At each end of a steel stator tooth, the wire has to turn over something smooth and insulating. Design that piece, one shape for both ends.

Radii are from the motor's axis, heights from the steel's end face, offsets from the tooth's centre line. The tooth is 8.5 mm wide from radius 24.7 to 32.2 mm. Behind it, at radius 34.4 mm, the steel has a hole 3.0 mm long radially and 1.6 mm wide. Pegs 0.25 mm high stand on the tooth's face. Liners on both flanks rise 2 mm. The coil, 44 turns of 0.8 mm wire in six layers, may rise to 8.4 mm; its ends leave upward at radius 34 mm, offsets 4.9 and 0. A circuit board rests at 9.6 mm and has a 1.7 mm hole at radius 33, offset 2.5. Two ribs of the housing, 6.3 mm apart, straddle the piece at radius 34.3 mm and beyond. Stay outside radius 23.5 mm and, as nine such teeth share the circle, within 20° to either side of the centre line. The motor runs at up to 120 °C inside; 1.08 million a year.

Glass-filled, flame-retardant PBT stands the heat and moulds cheaply in these numbers. The mould parts at the face that lies on the steel, and the cheeks above it are drafted.

A saddle as wide as the tooth and 2.9 mm high carries the wire and gives the liners' ends something to lap. It is cored from below to walls of 1.2 mm, which also clears the steel's pegs. The inner cheek is 9 mm high, 0.6 mm over the coil. The outer one is 9.6 mm high, because the board rests on it.

Two slots in the outer cheek let the start and the end of the wire through at their own layers. A post, 1.2 mm thick and 3.2 mm high, finds the board's hole. Behind the cheek, a foot 6 mm wide fits between the housing's ribs with 0.15 mm a side, and a tapered peg 2.5 mm long keys the piece to the steel.

The model, in build123d:

```python
"""Tooth insulator. Saddle and cheeks carry on the faces of the slot, so that the liners' ends lap over them."""

from build123d import *

DRAFT = 0.5
LAYERS = 100
SHEET_T = 0.5
TOOTH_W = 8.5
SLOT_IN = 24.7
SLOT_OUT = 32.2
PEG_AT, PEG_L, PEG_W, PEG_H, PEG_PLAY = 34.4, 3, 1.6, 2.5, 0.15  # keys the insulator to the yoke
LINER_T = 0.25
SADDLE_H, SADDLE_WALL, FOOT = 2.9, 1.2, (3.8, 6, 2)  # the foot's length, width and height
INNER_CHEEK, OUTER_CHEEK = (1, 16, 9), (1.5, 21, 9.6)  # thickness, width, height; the outer one holds the board 1.2 off the wire
POST_D = 1.2
POST_H = 3.2
LEAD_SLOT = 1.3
WIRE_D = 0.8
WIRE_GAP = 0.04
END_PITCH = 0.92
LAYER_TURNS = (7.5, 7.5, 7.5, 7.5, 7, 7)  # 44 turns
STACK_L = LAYERS * SHEET_T
FIRST_Y = TOOTH_W / 2 + LINER_T + WIRE_GAP + WIRE_D / 2
FIRST_Z = STACK_L / 2 + SADDLE_H + WIRE_GAP + WIRE_D / 2
LAST_LAYER = len(LAYER_TURNS) - 1
POST_X, POST_Y = SLOT_OUT + OUTER_CHEEK[0] / 2, FIRST_Y / 2
ON_FLOOR = (Align.CENTER, Align.CENTER, Align.MIN)

inner_x = SLOT_IN - INNER_CHEEK[0] / 2
with BuildPart() as insulator:
    with BuildSketch(Plane.YZ.offset(inner_x)) as saddle:
        Rectangle(TOOTH_W, SADDLE_H, align=(Align.CENTER, Align.MIN))
        fillet(saddle.vertices().group_by(Axis.Y)[-1], 0.5)
    extrude(amount=POST_X - inner_x)
    for (thick, width, height), x in ((INNER_CHEEK, inner_x), (OUTER_CHEEK, POST_X)):
        with BuildSketch():
            with Locations((x, 0)):
                RectangleRounded(thick, width, 0.3)
        extrude(amount=height, taper=DRAFT)
    with BuildSketch():  # cored, over the pegs of the last sheet
        with Locations(((SLOT_IN + SLOT_OUT) / 2, 0)):
            RectangleRounded(SLOT_OUT - SLOT_IN - 0.4, TOOTH_W - 2 * SADDLE_WALL, 0.5)
    extrude(amount=SADDLE_H - SADDLE_WALL, taper=2 * DRAFT, mode=Mode.SUBTRACT)
    with BuildSketch():  # foot on the yoke
        with Locations((PEG_AT, 0)):
            RectangleRounded(*FOOT[:2], 0.8)
    extrude(amount=FOOT[2])
    with BuildSketch():
        with Locations((PEG_AT, 0)):
            SlotOverall(PEG_L - PEG_PLAY, PEG_W - PEG_PLAY)
    extrude(amount=-PEG_H, taper=2)
    for edge, width, wire_z in ((FIRST_Y, LEAD_SLOT, FIRST_Z), (0, LEAD_SLOT + 0.6, FIRST_Z + LAST_LAYER * END_PITCH)):  # slots for the start and the end of the winding
        with BuildSketch(Plane.XY.offset(wire_z - STACK_L / 2 - LEAD_SLOT / 2)):
            with Locations((POST_X, edge + LEAD_SLOT / 2)):
                Rectangle(2 * OUTER_CHEEK[0], width, align=(Align.CENTER, Align.MAX))
        extrude(amount=OUTER_CHEEK[2], taper=-1, mode=Mode.SUBTRACT)
    with Locations((POST_X, POST_Y, OUTER_CHEEK[2])):  # post for the connection board
        Cone(POST_D / 2, POST_D / 2 - 0.15, POST_H, align=ON_FLOOR)

result = insulator.part
```
